To set a servo motor's commutation, its resolver is turned in a round pocket and then locked. Three equal pieces lock it, 1,500 a year.

- The resolver's case is 37 across, and its rim is 2 wide. The winding inside the rim lies 0.5 mm lower and must not be touched.
- The surrounding floor lies 1 mm below the rim.
- M3 threads in the floor stand on a 44 circle, 120° apart; the cap screws are 8 long.
- A cover lies 7.5 mm above the rim, and the screw heads are 3 high.
- With the screws slackened, the resolver must turn freely. Fitting should need no care about the angle at which a piece sits on its screw.

A round clamp works at any angle, so nobody has to align it. The disc is 10 across on a screw at radius 22 and reaches in to radius 17. It covers 1.5 mm of the rim and stays off the winding.

Below it is a heel 6 across. It is 0.75 high where the step is 1 mm, so the disc meets the rim first and the screw's pull grips the resolver. The heel keeps half a millimetre from the case and lets it turn. At 2 mm the disc is stout for an M3, and disc and head together stay 2.5 mm below the cover.

It is turned from free-cutting steel bar, heel outward, and parted off, then tumbled and zinc plated.

The part in build123d (millimetres):

```python
"""Resolver clamp. z = 0 is the face that bears on the resolver's rim."""

from build123d import *

M3_CLEAR = 3.4
NIP = 0.25  # the heel is this much shorter than the step from floor to rim, so the disc meets the rim first
RESOLVER_L = 16
RESOLVER_AT = 93
RESOLVER_END_AT = RESOLVER_AT + RESOLVER_L
CLAMP_D = 10
CLAMP_T = 2
CLAMP_HEEL_D = 6
WELL_AT = 108
CLAMP_HEEL_H = RESOLVER_END_AT - WELL_AT - NIP
ON_BASE = (Align.CENTER, Align.CENTER, Align.MIN)
UNDER_TOP = (Align.CENTER, Align.CENTER, Align.MAX)

with BuildPart() as clamp:
    Cylinder(CLAMP_D / 2, CLAMP_T, align=ON_BASE)
    Cylinder(CLAMP_HEEL_D / 2, CLAMP_HEEL_H, align=UNDER_TOP)
    Hole(M3_CLEAR / 2)

result = clamp.part
```
